- One of four uprights of a machine cabinet, 500 x 800 mm in plan, with a robot's column on its top plate.
- Stands between a 25 mm floor plate and a 15 mm top plate, 515 mm apart. Both have R40 corners and hold the post with two M8 screws at each end, 20 and 60 mm from the two outer faces, and 60 and 20.
- Two 40 x 40 mm rails butt against it at top and bottom, flush outside, starting 80 mm from the cabinet's corner.
- A sheet end panel is fixed to the side that faces its opening, by M6 nuts that must slide to their height.
- Load: about 1 kN down. When the column hits its stop, 1700 N m twists the top plate, about 1 kN sideways on each post.
- 1200 a year, 618 m in all.

Over 600 m a year of one constant section calls for an extrusion. Little more than sawing to 515 mm and tapping the ends is then left to do.

The section is an L, 80 x 80 mm with legs 40 mm wide, so each leg's end matches the rail that butts against it. The outer corner has R39.5, so at the middle of the curve it stands 0.2 mm proud of the plates' R40; the 0.3 mm chamfer on the post's ends keeps that from being a sharp edge. The middle is hollow behind a 4 mm wall.

Each leg has a core hole on the plates' screw positions, tapped M8 and 24 mm deep, three diameters, because the thread is in aluminium. With 1 kN sideways and both ends held, the end moment is 1 kN x 0.26 m = 260 N m, which puts about 4 kN in the more loaded screw.

T-slots with an 8.2 mm mouth run the whole length, three in each leg, so the panel's nuts slide to any height.

CAD program (CadQuery, mm):

```python
"""Corner post."""

import cadquery as cq

END_BREAK = 0.3
CAB_R = 40
POST_H = 515
PROFILE, POST, CORE, POST_THREAD = 40, 80, 6.8, 24
SLOT_DEEP = 12.5
T_SLOT = [(-4.1, 0), (4.1, 0), (4.1, -4), (10, -4), (10, -6.5), (4, -SLOT_DEEP), (-4, -SLOT_DEEP), (-10, -6.5), (-10, -4), (-4.1, -4)]


def slotted(body, length, cell, sides):
    """T-slots in the named sides of one 40 mm cell, and its core hole."""
    slot = cq.Workplane("XY").polyline(T_SLOT).close().extrude(length).translate((0, PROFILE / 2, 0))
    for angle in sides:
        body = body.cut(slot.rotate((0, 0, 0), (0, 0, 1), angle).translate((*cell, 0)))
    return body.cut(cq.Workplane("XY").moveTo(*cell).circle(CORE / 2).extrude(length))


mid = PROFILE / 2
cells = [(POST - mid, mid), (mid, POST - mid)]

post = (
    cq.Workplane("XY")
    .polyline([(0, 0), (POST, 0), (POST, PROFILE), (PROFILE, PROFILE), (PROFILE, POST), (0, POST)])
    .close()
    .extrude(POST_H)
    .edges("|Z and (not <(1,1,0))")
    .fillet(1.5)
    .edges("|Z and <(1,1,0)")
    .fillet(CAB_R - 0.5)
)

# the two corners on the diagonal stay out of the 1 mm rounding
cavity = (
    cq.Workplane("XY")
    .polyline([(4, 4), (46, 4), (46, 11), (51, 16), (51, 24), (39, 36), (36, 36), (36, 39), (24, 51), (16, 51), (11, 46), (4, 46)])
    .close()
    .extrude(POST_H)
    .edges("|Z")
    .filter(lambda e: abs(e.Center().x - e.Center().y) > 1)
    .fillet(1)
    .edges("|Z and <(1,1,0)")
    .fillet(CAB_R - 4.5)
)

# Chamfers the edges of both sawn ends.
post = post.cut(cavity).faces("|Z").edges().chamfer(END_BREAK)

post = slotted(post, POST_H, cells[0], (0, 180, 270))
post = slotted(post, POST_H, cells[1], (0, 90, 270))

threads = cq.Workplane("XY").pushPoints(cells).circle(8 / 2).extrude(POST_THREAD)
post = post.cut(threads).cut(threads.translate((0, 0, POST_H - POST_THREAD)))

result = post
```
